Cameras and scanners of up to 10 kg hang under our survey drone on this part. 60 a year.

The payload comes with four M4 screws on a 60 mm square, from below, and the crew changes it often. Above, four bolts hang from the airframe, centred on the same point, on a rectangle of 120 x 80 mm with the long side across the aircraft. Each bolt carries a rubber bush with a neck 10 mm across and 3 mm wide between flanges of 16 mm, and a 16 mm steel washer under it. The part sits in the necks.

The worst load is a 3 g landing, 294 N in all. If a rubber perishes, the payload must still stay on the aircraft. Every gram counts, and it gets wet.

The bushes' necks take 3 mm, so the part is a flat 3 mm plate, laser cut. I choose 6061-T6 because it is soft enough for clinch nuts, which give the payload steel M4 threads that last.

The plate is 146 x 106 mm. Its 13 mm corners are concentric with the bushes' 10 mm holes and leave 8 mm of metal round them. Those holes are smaller than the 16 mm washers, so the plate can't drop if the rubber goes.

Three windows save about 39 g. The middle one, 40 x 76 mm, leaves two strips of 15 mm, the weakest section. Half the load, 147 N, acts 30 mm outside the payload's screws and bends them by 4.4 N m, which is 98 MPa. 6061-T6 yields at about 275. Tumbling takes the edges off, and anodising keeps off corrosion.

The part in build123d (millimetres):

```python
"""Payload plate. The payload's face: four M4 clinch nuts on a 60 mm square. It rests on rubber that four bolts carry, so it stays on if the rubber fails."""

from build123d import *

SIDES = (1, -1)
CLINCH_HOLE = {3: 4.2, 4: 5.4}
BULKHEAD_Y = 98
PAYLOAD_Y = -BULKHEAD_Y
PAYLOAD_T = 3
PAYLOAD_PLATE = (146, 106)
DAMPER_NECK = 10
PAYLOAD_NUTS = [(a * 30, b * 30) for a in SIDES for b in SIDES]
DAMPERS = [(a * 60, PAYLOAD_Y + b * 40) for a in SIDES for b in SIDES]

with BuildPart() as p:
    with BuildSketch():
        RectangleRounded(*PAYLOAD_PLATE, 13)
        with Locations(*[(x, y - PAYLOAD_Y) for x, y in DAMPERS]):
            Circle(DAMPER_NECK / 2, mode=Mode.SUBTRACT)
        with Locations(*PAYLOAD_NUTS):
            Circle(CLINCH_HOLE[4] / 2, mode=Mode.SUBTRACT)
        RectangleRounded(40, 76, 12, mode=Mode.SUBTRACT)
        with Locations(*[(s * 51, 0) for s in SIDES]):
            RectangleRounded(24, 44, 10, mode=Mode.SUBTRACT)
    extrude(amount=PAYLOAD_T)

result = p.part
```
